- Needed: the link between the magnet ring of an outer-rotor motor and its shaft.
- Datum: the face toward the gearbox is z = 0; the motor lies toward -z.
- Magnet ring: 53 mm outside, 49.8 mm inside, 59 g. Its end face lies at z = -0.8.
- Shaft: 18 teeth, module 0.4, 20°, 8 mm over the tips, available from z = -3.5 to 0.
- Fixed parts close by: a housing of 54 mm bore, a shield at z = 0.4, windings that end at z = -2.5 outside 14 mm radius, and a post of 15 mm diameter that ends at z = -3.8.
- Torque 0.58 N m continuous, 0.80 N m peak, reversing; up to 1,600 rpm.
- The windings run hot and the air round them is enclosed.
- Quantity: 600 a year.

There are only 2.5 mm between the gearbox side and the windings, so the disc is 2 mm thick and clears them by 0.5 mm. Near the axis there is more depth. A 12 mm hub there runs to 3.5 mm and gives the spline its length.

The bore copies the shaft's teeth and is tight on flanks and tips, so a reversing torque finds no play. At peak the flanks carry 0.80 / 0.0036 = 222 N, about 6 MPa over 18 teeth, which aluminium takes easily.

The rim is stepped. A 49.74 mm spigot centres the magnet ring with 0.03 mm a side for adhesive, and a 0.8 mm flange of 53 mm stops it. Six 6 mm holes save 0.9 g and let the enclosed air pass through the disc. They do not cool the motor, as the shield stands 0.4 mm from them; the windings' heat leaves through the post.

The part is 6061, turned from bar and broached. At about 10 g it adds little to what the motor must speed up.

The part in CadQuery (millimetres):

```python
"""Rotor disc L."""

import math
import cadquery as cq

LEAD_IN = 0.3
PRESS = 0.02  # the bore is this much tighter than the shaft, across each tooth and over the tips
SLIP = 0.06

od = 58
MODULE, SUN_TEETH = 0.4, 18
PRESSURE_ANGLE = 20
BACKLASH = 0.01  # off each gear's teeth
MOTOR_WALL = 2
DISC_T, DISC_HUB, DISC_RIM, DISC_VENT = 2, 3.5, 0.8, 6
YOKE_T = 1.6


def polar(r, angle):
    return r * math.cos(math.radians(angle)), r * math.sin(math.radians(angle))


def gear(module, teeth, thinner=BACKLASH, addendum=1.0, dedendum=0.5):
    """Involute outline with a tooth on +x."""
    pitch, alpha = module * teeth / 2, math.radians(PRESSURE_ANGLE)
    base, root, tip = pitch * math.cos(alpha), pitch - dedendum * module, pitch + addendum * module
    middle = (root + tip) / 2

    def flank(r, tooth, side):
        roll = math.acos(min(base / r, 1))
        half = (math.pi * module / 2 - thinner) / (2 * pitch) + math.tan(alpha) - alpha - math.tan(roll) + roll
        return polar(r, 360 * tooth / teeth + side * math.degrees(half))

    outline = cq.Workplane("XY").moveTo(*flank(root, 0, -1))
    for k in range(teeth):
        if k > 0:
            outline = outline.lineTo(*flank(root, k, -1))
        outline = (
            outline.threePointArc(flank(middle, k, -1), flank(tip, k, -1))
            .lineTo(*flank(tip, k, 1))
            .threePointArc(flank(middle, k, 1), flank(root, k, 1))
        )
    return outline.close()


def spline_bore():
    """Tight on the flanks and the tips of the sun's teeth."""
    return gear(MODULE, SUN_TEETH, BACKLASH + PRESS, 1 - PRESS / 2 / MODULE, 0.5)


rotor = od - 2 * MOTOR_WALL - 1
step = rotor - 2 * YOKE_T - SLIP

disc = (
    cq.Workplane("XZ")
    .polyline([
        (0, 0),
        (rotor / 2, 0),
        (rotor / 2, -DISC_RIM),
        (step / 2, -DISC_RIM),
        (step / 2, -DISC_T + LEAD_IN),
        (step / 2 - LEAD_IN, -DISC_T),
        (6, -DISC_T),
        (6, -DISC_HUB),
        (0, -DISC_HUB),
    ])
    .close()
    .revolve(360, (0, 0, 0), (0, 1, 0))
)
vents = (
    cq.Workplane("XY")
    .polarArray(0.6 * rotor / 2, 0, 360, 6)
    .circle(DISC_VENT / 2)
    .extrude(-DISC_T)
)

result = disc.cut(spline_bore().extrude(-DISC_HUB)).cut(vents)
```
